Grip on wet grass is the job here: a 9 kg robotic mower has to climb 30 % on two driven wheels.

Datum is the wheel's axis, with z = 0 at the rim's inner face and z pointing outward. The rim is glass-filled polypropylene, 90.3 mm in radius at z 0 and 89.7 at z 27.5. There its outer face has a ledge that runs in to radius 82.5 and is 1.5 mm deep. The axle must stand 100 mm above the ground. Over the tread, the wheel arch comes as near as 106 mm to the axle, and the shell that carries it can shift by 5 mm.

Each wheel carries up to 44 N and drives with up to 4.5 Nm, in both directions. It runs outdoors in sun and rain, from 0 to 40 °C. Two per mower, 40,000 a year.

A TPE that bonds to polypropylene is injected straight onto the rim, so there is no glue and no fitting. The peak torque pulls on the bond with 4.5 / 0.09 = 50 N, spread over more than 15,000 mm². The tread also wraps over the rim's outer edge and fills the ledge, which keeps it from creeping inward.

The tread's radius is 97 mm, and lugs reach the required 100. That leaves 1 mm to the arch when the shell has shifted by 5.

There are two rows of 20 lugs, set half a pitch apart. One follows another every 9 degrees, about 16 mm along the ground, so the wheel rolls more evenly than on a single row. Lugs are about 3 mm wide at the tip and broader at the root, to bite without folding. The mould parts at z 13.5, between the rows, and each half draws off its own lugs.

The part in CadQuery (millimetres):

```python
"""Tyre. A soft tread moulded over the rim, with two staggered rows of lugs."""

import cadquery as cq

WHEEL_D = 200
WHEEL_W = 29
RIM_R = 90
TYRE_R = 97
SPOKE_RING_R = 77
LUGS, LUG_W = 20, 3.5

half = WHEEL_W / 2 - 1

section = (
    cq.Sketch()
    .polygon([
        (RIM_R + 0.3, 0),
        (TYRE_R - 0.4, 0),
        (TYRE_R, half),
        (TYRE_R - 0.4, WHEEL_W - 2),
        (SPOKE_RING_R + 5.5, WHEEL_W + 0.3),
        (SPOKE_RING_R + 5.5, WHEEL_W - 1.5),
        (RIM_R - 0.3, WHEEL_W - 1.5),
        (RIM_R + 0.3, 0),
    ])
    .vertices(cq.selectors.NearestToPointSelector((TYRE_R - 0.4, 0, 0)))
    .fillet(2)
    .reset()
    .vertices(cq.selectors.NearestToPointSelector((TYRE_R - 0.4, WHEEL_W - 2, 0)))
    .fillet(3)
    .reset()
)
tyre = cq.Workplane("XZ").placeSketch(section).revolve(360, (0, 0, 0), (0, 1, 0))

for start, end in ((180 / LUGS, WHEEL_W - 5), (0, 1.5)):
    lug = (
        cq.Workplane(cq.Plane((0, 0, half), (1, 0, 0), (0, 0, end - half)))
        .polyline([
            (TYRE_R - 2, -LUG_W / 2 - 0.8),
            (WHEEL_D / 2, -LUG_W / 2 + 0.3),
            (WHEEL_D / 2, LUG_W / 2 - 0.3),
            (TYRE_R - 2, LUG_W / 2 + 0.8),
        ])
        .close()
        .extrude(abs(end - half), taper=1)
        .val()
    )
    row = cq.Workplane("XY").polarArray(0, start, 360, LUGS).eachpoint(lambda loc: lug.moved(loc))
    tyre = tyre.union(row)

result = tyre
```
